This lid closes a hardener tank that is put under full vacuum to remove air. The tank is 246 mm inside. Its top ring is 286 mm across, with six M5 threads on a 270 mm circle, the first on the x axis, and a rubber gasket about 8 mm wide just outside the bore. The lid must carry a G3 weld-on filler neck, 88 mm outside and 80 inside, whose cap is 98 mm wide; a level probe M12 x 1, hanging 340 mm down; a vacuum hose tail G3/8; and a gauge and a vent valve, both with 1/4 inch pipe threads. The screwed fittings seal on the top face, except the vent valve, which has a taper thread. Hardener fumes reach the underside. One tank a machine, 150 a year.

Vacuum loads the whole disc with 0.1 MPa. For a plain 4.76 mm plate resting on the gasket at 127 mm radius, the stress is about 1.24 x 0.1 x 127² / 4.76² = 88 MPa. Stainless 304 yields above 200. The holes raise that locally and the welded neck stiffens the largest one, so a vacuum test must confirm it.

The same thickness gives the 1/4 and 3/8 inch threads about three and a half turns and the probe almost five. That is enough for fittings loaded only by vacuum, so no sockets need welding on. It is a flat blank: cut by laser, then tapped.

The filler sits 78 mm off centre, midway between two lid screws, so its cap clears their heads. The vacuum port lies opposite, 92 mm out and far from poured liquid. Probe and gauge go to the left, and the vent to the right. The six rim holes are 5.5 mm.

The part in build123d (millimetres):

```python
"""Hardener lid."""

import math
from functools import cache
from build123d import *

UP = (0, 0, 1)
DOWN = (0, 0, -1)
RIGHT = (1, 0, 0)
BACK = (0, 1, 0)
HANG = (Align.CENTER, Align.CENTER, Align.MAX)
CUT = Mode.SUBTRACT


def circle_of(radius, count, z, start=0):
    return [(radius * math.cos(a := math.radians(start + 360 * k / count)), radius * math.sin(a), z) for k in range(count)]


PLATE5 = 4.76
G14 = 13.157
G38 = 16.662
CLEAR = {3: 3.4, 4: 4.5, 5: 5.5, 6: 6.6}
RING_D = 286
RING_PCD = 270
FILLER_AT = (0, 78, 0)
PROBE_AT = (-100, -5, 0)
GAUGE_AT = (-88, -55, 0)
VENT_AT = (85, -25, 0)
SUCTION_AT = {"a": (-66, 22, 0), "b": (0, -92, 0)}
FILLER_BORE = 80


def at(points, way=UP, across=None):
    """Places at the points, with their z along way."""
    return [Location(Plane(p, across or (RIGHT if abs(way[0]) < 0.9 else BACK), way)) for p in points]


def drill(points, way, d, depth, lead=0):
    """Holes whose mouths lie at the points and look along way; lead is a chamfer of the mouth."""
    with Locations(*at(points, way)):
        Cylinder(d / 2, depth, align=HANG, mode=CUT)
        if lead:
            Cone(d / 2, d / 2 + lead, lead, align=HANG, mode=CUT)


LID_SCREWS = circle_of(RING_PCD / 2, 6, 0)


def tank_ring(bore, thick):
    with BuildSketch() as outline:
        Circle(RING_D / 2)
        if bore:
            Circle(bore / 2, mode=CUT)
    extrude(outline.sketch, amount=thick)


def tank_lid(part):
    tank_ring(0, PLATE5)
    drill(LID_SCREWS, DOWN, CLEAR[5], PLATE5)
    for point, size in ((FILLER_AT, FILLER_BORE), (PROBE_AT, 12), (SUCTION_AT[part], G38), (GAUGE_AT, G14), (VENT_AT, G14)):
        drill([point], DOWN, size, PLATE5)


@cache
def make_hardener_lid():
    with BuildPart() as lid:
        tank_lid("b")
    return lid.part


result = make_hardener_lid()
```
